A gym machine's weight tower is bolted to a floor rail, and this part is the tower's half of that joint. It sits on the front face of a closed steel upright, 100 wide, that starts 19 above the floor; the datum is the middle of that face at floor level. The rail brings a 12 mm steel flange with clearance holes for M10 screws at (-41, 35), (62, 35), (-41, 114) and (38, 114), across to the left as seen from the rail, and up. A cable pulls the tower towards the rail with 830 N at a height of 440, which tries to open the joint at the bottom. Keep 15 clear of the floor. The joint is made on site with hand tools, on 300 machines a year.

Three of the four screws end in front of a closed tube, where nobody can hold a nut. The pad therefore carries the threads itself: four M10 holes in 12 mm S235 plate. That gives 1.2 diameters of thread, and an M10 x 25 screw through washer and flange enters by 11 mm without touching the upright.

The joint pivots on its upper edge at 135. The pull has a lever of 305 mm over that edge and the low screws one of 100, so the low pair shares about 2.5 kN. That is light work for M10.

The outline runs from 15 to 135 in height and is 110 wide at the top, so it stands 5 mm past the upright on each side for the weld. At the bottom it steps out to 77 on one side, to hold the screw at 62. The plate is laser-cut, drilled and tapped, then welded on with its threads masked from the powder.

The part in FreeCAD (millimetres):

```python
"""Tower pad, drawn flat: x runs across and y up from the floor.

z = 0 is the face towards the rail and z = 12 lies on the upright, so x runs to the left as seen from the rail.
"""

import FreeCAD as App
import Part
from FreeCAD import Vector

FOOT_H = 15
TOWER_PAD = 12  # two such plates join the rail to the tower
TOWER_FLANGE = [(-55, FOOT_H), (77, FOOT_H), (77, 55), (55, 77), (55, 135), (-55, 135)]
TOWER_BOLTS = [(-41, 35), (62, 35), (-41, 114), (38, 114)]  # the low pair carries the stack's weight and the cable's pull

d = 10

outline = Part.makePolygon([Vector(x, y, 0) for x, y in TOWER_FLANGE + TOWER_FLANGE[:1]])
flange = Part.Face(outline).extrude(Vector(0, 0, TOWER_PAD))
upright_edges = [e for e in flange.Edges if e.BoundBox.ZLength > TOWER_PAD / 2]
flange = flange.makeFillet(6, upright_edges)

holes = [Part.makeCylinder(d / 2, TOWER_PAD, Vector(x, y, 0)) for x, y in TOWER_BOLTS]
flange = flange.cut(holes)

result = flange
Part.show(result)
```
